This shaft carries the motor's rotor and drives a strain wave reducer in an oil-filled underwater drive. Four are needed each year.

Heights are from the rear bearing's lower face:
- Encoder board: top face at −10. It reads a magnet, 6 mm across and 2.5 thick, on your shaft's end, with its face at −7.5.
- Bearings: 8 × 16 × 5 mm, at 0 to 5 and 24 to 29.
- Rotor ring: 26 mm bore, from 8.8 to 20.8, bonded on.
- Spacer: 29 to 30.9, loose on 8 mm.
- Wave generator: 8 mm bore, 30.9 to 42, with two M3 set screws at 33.2, a quarter turn apart. It must be drawn down against the spacer.

Peak torque is 0.45 N m. Iron near the magnet would upset the reading.

The magnet settles the material. 316 is practically non-magnetic, so it doesn't draw the field away from the encoder, and it won't rust if water gets into the oil. Strength hardly matters: 0.45 N m on 8 mm is about 5 MPa.

Both journals and the rotor's seat are turned in one chucking, so the rotor runs true to its bearings. The journals are 8.005 mm for a light press. Behind the rear one the shaft drops to 7.8 mm, so that bearing slides on freely until its seat.

The rotor's seat is 25.95 mm, which leaves room for glue, and a 27.95 mm collar sets the ring's height. Between the seats the shaft is 10.4 mm, giving each bearing a shoulder.

The magnet sits in a 6.1 mm pocket in the lower end. At the upper end one set screw meets a flat 0.5 mm deep. The tip stops 0.5 mm short of the generator's face, so a screw and washer in the M4 end hole pull on the generator and not on the shaft.

The part in build123d (millimetres):

```python
"""Rotor shaft. The rear bearing's lower face, from which the brief's heights run, lies at z = 25."""

from build123d import *

SHIELD_Z = 23
STATOR_Z = 35.8
STACK = 8
ROTOR_BORE = 26
ROTOR_BEARING = (8, 16, 5)
REAR_BEARING_Z = 25
FRONT_BEARING_Z = 49
MAGNET_D, MAGNET_T, MAGNET_Z = 6, 2.5, 17.5  # magnetised across its diameter, 1.4 over the encoder chip
BRAKE_BORE = 8
SPLINE_Z = 67
SPLINE_W = 6.5
WAVE_HUB_L = 4.6
WAVE_Z = SPLINE_Z - SPLINE_W - WAVE_HUB_L
SPACER_Z = FRONT_BEARING_Z + ROTOR_BEARING[2]
JOURNAL_GRIP = 0.005
X = Vector(1, 0, 0)
Z = Vector(0, 0, 1)


def section(*corners):
    """Half section of a turned piece from its corners: (diameter, z), or (diameter, z, chamfer)."""
    points, spots = [], [Vector(c[0] / 2, 0, c[1]) for c in corners]
    for k, (corner, spot) in enumerate(zip(corners, spots)):
        sides = (spots[k - 1], spots[(k + 1) % len(spots)])
        points += [spot + (side - spot).normalized() * corner[2] for side in sides] if len(corner) > 2 else [spot]
    return Face(Wire.make_polygon(points))


longer = 0

d, journal, seat = ROTOR_BEARING[0], ROTOR_BEARING[0] + JOURNAL_GRIP, ROTOR_BORE - 0.05
end, shoulder, rotor, tip = MAGNET_Z - longer, REAR_BEARING_Z + ROTOR_BEARING[2], STATOR_Z + STACK + 2, SPLINE_Z - 0.5
tail = BRAKE_BORE - 0.02 if longer else d - 0.2
with BuildPart() as shaft:
    revolve(section((0, end + MAGNET_T), (MAGNET_D + 0.1, end + MAGNET_T), (MAGNET_D + 0.1, end), (tail, end, 0.3), (tail, SHIELD_Z + 1), (journal, SHIELD_Z + 1.5), (journal, shoulder), (10.4, shoulder), (10.4, STATOR_Z - 2),
                    (seat, STATOR_Z - 2, 0.5), (seat, rotor), (seat + 2, rotor), (seat + 2, rotor + 1.5), (10.4, rotor + 1.5), (10.4, FRONT_BEARING_Z), (journal, FRONT_BEARING_Z), (journal, SPACER_Z),
                    (d - 0.01, WAVE_Z), (d - 0.01, tip, 0.5), (4, tip), (4, tip - 9), (0, tip - 9)), Axis.Z)
    with Locations((d / 2 - 0.5, 0, WAVE_Z)):  # flat for the wave generator's set screw
        Box(2, d, 20, align=(Align.MIN, Align.CENTER, Align.MIN), mode=Mode.SUBTRACT)
    if longer:  # DIN 6885 keyway, only on a longer shaft that carries a brake; this one has none
        with BuildSketch(Plane((BRAKE_BORE / 2 - 1.2, 0, SHIELD_Z - 4), Z, X)):
            SlotOverall(8, 2)
        extrude(amount=3, mode=Mode.SUBTRACT)

result = shaft.part
```
